- Carries the left finger of a robot's gripper, and is moved by a screw. 150 a year.
- x forward from the wrist axis; y outward from the finger's gripping face; z up from the wrist's centre.
- Guide block above: face z = 21, centre x = 156, y = -15.5, M3 threads 15 x 16 apart.
- Brass nut: 12 mm, 10 long, flange 14.5 x 1.5 on the outer side, bonded; axis x = 178, z = 7.5.
- Finger: bears on a face at y = -1.5; M3 screws at x = 207, z = 6 and 18.
- Grip force: up to 120 N at x = 250.
- The right finger's slider comes as near as y = -12.5. Its top is at z = 14 up to x = 168, and it stays behind x = 143.5 above that.
- The hand's floor is at z = -5.

The grip acts 72 mm in front of the nut, so 120 N twist the slider with 8.6 N m, and the guide block has to take it. One stiff piece should join finger, nut and block: it is milled from aluminium, the bar from the outer side, the pad from the inner one.

The bar is 10 mm thick, from y = -11.5 to -1.5, so it stays 1 mm off the other slider when closed. The block sits further in, above that slider. So only a 5 mm pad reaches there, from z = 16 to 21, and passes 2 mm over it.

Round the nut the bar is 17 mm high, which leaves 2.5 mm above and below the bore. Counting only the 8.5 mm behind the flange's recess, the bending stress is about 145 MPa, of 276. In front the bar rises to z = 25 for the finger's two threads.

Two of the block's screws run up through the whole bar, the other two through the pad. The heads under the pad hang in the 2 mm over the other slider, so they must be ISO 7380 button heads: these are 1.65 mm high and pass 0.35 mm over it. Cap heads, 3 mm high, would strike it.

The model, in build123d:

```python
"""Left slider."""

from typing import NamedTuple
from build123d import *

def grid(us, vs):
    return [(u, v) for u in us for v in vs]


def both(*sizes):
    """Each size to either side of the middle."""
    return [side * size for size in sizes for side in (-1, 1)]


CLEARANCE = {2: 2.4, 2.5: 2.9, 3: 3.4, 4: 4.5, 5: 5.5, 6: 6.6, 8: 9}  # ISO 273 medium
GLUE_GAP = 0.04


class Guide(NamedTuple):
    """A profile rail and its block."""
    rail_w: float
    rail_h: float
    rail_screw: float
    rail_hole: tuple  # and its counterbore
    rail_web: float  # under the screw's head
    block_w: float
    block_l: float
    height: float
    skirt: float  # from the rail's foot to the block
    across: float
    along: float
    screw: float
    thread: float


SIZE_9 = Guide(9, 6.5, 3, (3.5, 6), 3, 20, 40, 10, 2, 15, 16, 3, 3.6)
PALM_Z = 31
HAND_X = (62, 188)
GRIP_RAIL_X = {1: 156, -1: 132}
GRIP_BLOCK_Y = -15.5  # from the finger's face
SCREW_AT = (178, 7.5)
NUT_D, NUT_FLANGE = 12, (14.5, 1.5)
SLIDER_Y, SLIDER_Z, SLIDER_PAD, SLIDER_END = (-11.5, -1.5), (-1, 14), 5, 212
FINGER_H = 25
FINGER_HOLES = grid([207], (6, 18))
WAYS = {"+x": Rot(0, 90, 0), "-x": Rot(0, -90, 0), "+y": Rot(-90, 0, 0), "-y": Rot(90, 0, 0), "+z": Rot(0, 0, 0), "-z": Rot(180, 0, 0)}
DOWN = (Align.CENTER, Align.CENTER, Align.MAX)
CENTRE = [(0, 0)]
CUT = Mode.SUBTRACT


def seats(way, level, points=CENTRE):
    """Places on the face that looks this way at this level; points give the other two coordinates."""
    k = "xyz".index(way[1])
    return [Pos(*p[:k], level, *p[k:]) * WAYS[way] for p in points]


def at_y(y):
    """A sketch plane in x and z; it extrudes toward -y."""
    return Plane.XZ.offset(-y)


def block(xs, ys, zs, mode=Mode.ADD):
    with Locations((min(xs), min(ys), min(zs))):
        Box(*(abs(b - a) for a, b in (xs, ys, zs)), align=Align.MIN, mode=mode)


def hole(places, d, depth):
    with Locations(*places):
        Cylinder(d / 2, depth, align=DOWN, mode=CUT)


def outline(corners, radius=0, mode=Mode.ADD):
    """A closed outline in the open sketch; a third number gives a corner a radius of its own."""
    turn = sum(a[0] * b[1] - b[0] * a[1] for a, b in zip(corners, corners[1:] + corners[:1]))
    face = Face(Wire.make_polygon([c[:2] for c in (corners if turn > 0 else corners[::-1])]))
    for c in corners:
        if r := (c[2] if len(c) > 2 else radius):
            face = face.fillet_2d(r, [face.vertices().sort_by_distance(c[:2])[0]])
    add(face, mode=mode)


def slider_holes(side, row):
    return grid([GRIP_RAIL_X[side] + x for x in both(SIZE_9.across / 2)], [side * (GRIP_BLOCK_Y + row * SIZE_9.along / 2)])


side = 1

(low, high), rail, top = SLIDER_Z, GRIP_RAIL_X[side], PALM_Z - SIZE_9.height
ys, way = [side * y for y in SLIDER_Y], "+y" if side > 0 else "-y"
pad, neck = (rail - SIZE_9.across / 2 - 4, rail + SIZE_9.across / 2 + 4), HAND_X[1] - 2
nut, corner = SCREW_AT[0], 2.5
ridge = [(pad[1], high + 2, corner)] if side > 0 else [(nut - 5, high + 2, 4), (nut - 9.5, high, corner), (pad[1], high, corner)]
with BuildPart() as part:
    with BuildSketch(at_y(max(ys))):
        outline([(pad[0], low, 1), (SLIDER_END, low, 2), (SLIDER_END, FINGER_H, 2), (neck, FINGER_H, 1), (neck, high + 2, corner), *ridge, (pad[1], top), (pad[0], top)])
    extrude(amount=SLIDER_Y[1] - SLIDER_Y[0])
    block(pad, (ys[0], side * (GRIP_BLOCK_Y - 12)), (top - SLIDER_PAD, top))
    hole(seats("+z", top, slider_holes(side, 1) + slider_holes(side, -1)), CLEARANCE[3], top - low)
    hole(seats(way, ys[1], [SCREW_AT]), NUT_D + GLUE_GAP, 10)
    hole(seats(way, ys[1], [SCREW_AT]), NUT_FLANGE[0] + 0.5, NUT_FLANGE[1])
    hole(seats(way, ys[1], FINGER_HOLES), 3, 10)

result = part.part
```
